- Holds and guides the staples in a small stapler, and clamps the paper.
- Datum: hinge axis; y forward, z up. Underside at z −3.1.
- Pin 2.5 mm. Fixed ears around it, 9.2 mm inside, 10.8 mm outside, end at y 7; fixed guides 11.5 mm apart at y 22.5–29. Fixed tabs stop this part's rise at z 3.1, y 4–7. Lid walls 13.6 mm apart.
- Staples: 9.4 mm over the legs, 5 mm tall, wire 0.5 mm; the front one stands against y 55.
- Blade 9.2 × 0.4 mm. Its wings must stop at y 47.9–51.9, z 10.0–10.3, with 150 N.
- Pusher lugs: 10.8 mm over, 0.8 mm high, centred at z 1.3, travelling y 7.1–37.0.
- A cover's tongues, 2–3.4 mm off centre, rest at z 4.8 on the nose.
- Lid latches, 11.4 mm apart, need a catch above z 6 at y 50.4.
- A spring, 4.2 mm inside, pushes up at y 26.
- 20,000 a year, indoors.

A U-shaped channel does most of this in one piece of 0.8 mm DC01 steel, stamped in a progressive die and nickel plated. It is 9.7 mm wide inside, 0.15 mm a side for the staples. The inside bends are only 0.4 mm, so the legs stand nearly on the floor.

At the rear the walls step out at 15° to ears 11.4 mm apart, which straddle the fixed ears. The floor's tail, 9.0 mm wide, runs between those ears, and with the guides it keeps the nose centred.

At the front the walls turn in as two tabs at y 55. The floor stops 0.65 mm short of them, so one 0.5 mm wire can leave and the next cannot. The tabs are cut down to z 4.8 for the tongues. The cheeks rise to meet the wings, and a 0.45 mm bump on each holds the latches.

Slots 1.4 mm high carry the lugs. A 0.8 mm boss centres the spring.

The part in CadQuery (millimetres):

```python
"""Magazine."""

from math import cos, radians, sin, tan
import cadquery as cq


def turned(y, z, angle):
    """A point swung up about the pin."""
    a = radians(angle)
    return y * cos(a) - z * sin(a), y * sin(a) + z * cos(a)


WIRE_W = 0.5
STAPLES = 50
SHEET, SHEET_R = 0.8, 0.4  # base plate, magazine, arm
STRIP = 0.4
BEND = SHEET + SHEET_R
PIN_HOLE = 2.6
ARM_TILT = 12.5
MAG_TILT = 1.5
STROKE = 6.5
LIFT = ARM_TILT - MAG_TILT
END_TILT = LIFT - STROKE  # of the arm over the magazine at the end of the stroke
CAP_TOP = 11.7
ARM_TOP = 7.4
WEB = ARM_TOP - SHEET
WING_YS = 48.5, 52.5  # where the driver's wings land on the magazine's cheeks and end the stroke
MAG_HALF, MAG_EAR_X = 3.1, 5.7  # half its height; inner face of the ears
CHANNEL_X, NOSE, SLIT = 4.85, 55, 0.65  # channel 9.7 for No. 10 staples
STEP_Y, STEP_ANGLE, WALL_REAR = 7, 15, 11.5  # the ears step out round the base plate's
LIP_X, LIP_Y, LIP_TOP, LIP_ROOT = 2.3, 3.8, -0.5, 5  # upturned rear lip
SLOT_Z, SLOT_W = 1.3, 1.4
TAB_X, SEAT, NOSE_TOP = 1.5, 4.8, 8  # nose tabs, and the height at which the cover's tongues lie on them
BOSS_Y, BOSS_D, BOSS_H = 26, 2.4, 0.8  # centres the jaw spring
BUMP_AT, BUMP_D, BUMP_H = (50.4, 7.55), 1, 0.45  # one on each cheek, for the latches
FLOOR, FLOOR_X, WALL_LOW, WALL_X = SHEET - MAG_HALF, CHANNEL_X - SHEET_R, BEND - MAG_HALF, CHANNEL_X + SHEET
MAG_PATH = [(MAG_EAR_X + SHEET / 2, -MAG_HALF), (MAG_EAR_X + SHEET / 2, STEP_Y),
            (CHANNEL_X + SHEET / 2, STEP_Y + (MAG_EAR_X - CHANNEL_X) / tan(radians(STEP_ANGLE))),
            (CHANNEL_X + SHEET / 2, NOSE + SHEET / 2), (FLOOR_X - SHEET, NOSE + SHEET / 2)]
MAG_EAR = [(3.6, WALL_LOW, 1), (1.8, -MAG_HALF, 3), (-MAG_HALF, -MAG_HALF, 3), (-MAG_HALF, MAG_HALF, 3)]
MAG_CHEEK = [(43.5, MAG_HALF, 2), *[(*turned(y, WEB - STRIP, END_TILT), 0.8) for y in WING_YS], (53.6, NOSE_TOP, 0.8)]
NOSE_TAB = [(FLOOR_X, NOSE_TOP, 0), (4, NOSE_TOP, 0.4), (3.7, SEAT, 0.3), (TAB_X, SEAT, 0.4),
            (TAB_X, -MAG_HALF, 0.4), (FLOOR_X, -MAG_HALF, 0.4), (FLOOR_X, WALL_LOW, 0)]
PLATE_X = 4.6
SIDE_PLAY = 0.1
MAG_TAIL_X = PLATE_X - SIDE_PLAY
MAG_TAIL = [(4, WALL_REAR, 0), (4, 9.5, 1), (MAG_TAIL_X, 8, 1), (MAG_TAIL_X, LIP_ROOT, 0.5), (LIP_X, LIP_ROOT, 0.4)]
PUSHER_L = 20.8
PUSHER_END = NOSE - STRIP
LUG_L = 3.2
STRIP_FRONT = NOSE - WIRE_W - 0.1
STRIP_L = (STAPLES - 1) * WIRE_W
PUSHER_Y = STRIP_FRONT - STRIP_L
LUG_Y = PUSHER_Y - PUSHER_L
FEED_ON = PUSHER_END - PUSHER_Y
SLOT_YS = STEP_Y + 0.9, LUG_Y + LUG_L + FEED_ON + 0.02


def outline(corners):
    """A polygon with rounded corners."""
    points = [c[:2] for c in corners]
    shape = cq.Sketch().polygon(points + points[:1])
    for u, v, radius in corners:
        if radius:
            shape = shape.reset().vertices(cq.selectors.NearestToPointSelector((u, v, 0))).fillet(radius)
    return shape.reset()


def both_sides(half):
    """The corners of a symmetric outline, from those right of its middle."""
    return half + [(-u, v, r) for u, v, r in reversed(half)]


def bent(path, thickness=SHEET, radius=SHEET_R):
    """The section of a strip that is bent along a centre line."""
    points = [cq.Vector(*p) for p in path]
    runs = [(b - a).normalized() for a, b in zip(points, points[1:])]
    normals = [cq.Vector(-d.y, d.x) for d in runs]
    left, right = [], []
    for p, m, n in zip(points, normals[:1] + normals, normals + normals[-1:]):
        side = (m + n) * (thickness / 2 / (1 + m.dot(n)))
        turn = m.cross(n).z
        if abs(turn) < 1e-9:  # an end of the strip
            radii = 0, 0
        elif turn > 0:
            radii = radius, radius + thickness
        else:
            radii = radius + thickness, radius
        left.append((p.x + side.x, p.y + side.y, radii[0]))
        right.append((p.x - side.x, p.y - side.y, radii[1]))
    return outline(left + right[::-1])


def channel(inner_x, web_z, edge_z):
    """The section of a U in sheet: its inner half width, the middle of its web and the height of its edges."""
    x = inner_x + SHEET / 2
    return bent([(-x, edge_z), (-x, web_z), (x, web_z), (x, edge_z)])


# Wall: stepped out at the ear and turned in at the nose, then cut to its outline
side_view = (
    cq.Workplane("YZ", origin=(FLOOR_X, 0, 0))
    .placeSketch(outline(MAG_EAR + MAG_CHEEK + [(NOSE + SHEET, NOSE_TOP, 0), (NOSE + SHEET, WALL_LOW, 0)]))
    .extrude(MAG_EAR_X)
)
pin_hole = cq.Workplane("YZ").circle(PIN_HOLE / 2).extrude(2 * MAG_EAR_X)
slot = (
    cq.Workplane("YZ", origin=(0, sum(SLOT_YS) / 2, SLOT_Z))
    .placeSketch(cq.Sketch().rect(SLOT_YS[1] - SLOT_YS[0], SLOT_W).vertices().fillet(0.4).reset())
    .extrude(2 * MAG_EAR_X)
)
nose_tab = cq.Workplane("XZ", origin=(0, NOSE, 0)).placeSketch(outline(NOSE_TAB)).extrude(-SHEET)
bump, dimple = [
    cq.Solid.makeCone(BUMP_D / 2 + BUMP_H, BUMP_D / 2, BUMP_H, cq.Vector(x, *BUMP_AT), cq.Vector(1, 0, 0))
    for x in (WALL_X, CHANNEL_X)
]
walls = (
    cq.Workplane("XY", origin=(0, 0, -MAG_HALF))
    .placeSketch(bent(MAG_PATH))
    .extrude(MAG_HALF + CAP_TOP)
    .intersect(side_view)
    .cut(pin_hole)
    .cut(slot)
    .union(nose_tab)
    .union(bump)
    .cut(dimple)
    .mirror("YZ", union=True)
)

# Floor: it ends short of the nose tabs, which leaves the exit slit
floor = (
    cq.Workplane("XZ", origin=(0, WALL_REAR, 0))
    .placeSketch(channel(CHANNEL_X, FLOOR - SHEET / 2, WALL_LOW + 0.1))
    .extrude(-(NOSE - SLIT - WALL_REAR))
)
tail = (
    cq.Workplane("XY", origin=(0, 0, -MAG_HALF))
    .placeSketch(outline(both_sides(MAG_TAIL + [(LIP_X, LIP_Y + SHEET_R, 0)])))
    .extrude(SHEET)
)
lip = (
    cq.Workplane("YZ")
    .placeSketch(bent([(LIP_ROOT, FLOOR - SHEET / 2), (LIP_Y - SHEET / 2, FLOOR - SHEET / 2),
                       (LIP_Y - SHEET / 2, LIP_TOP)]))
    .extrude(LIP_X, both=True)
)
boss, hollow = [
    cq.Solid.makeCone(BOSS_D / 2, BOSS_D / 2 + BOSS_H, BOSS_H, cq.Vector(0, BOSS_Y, z - BOSS_H))
    for z in (-MAG_HALF, FLOOR)
]

result = walls.union(floor).union(tail).union(lip).union(boss).cut(hollow)
```
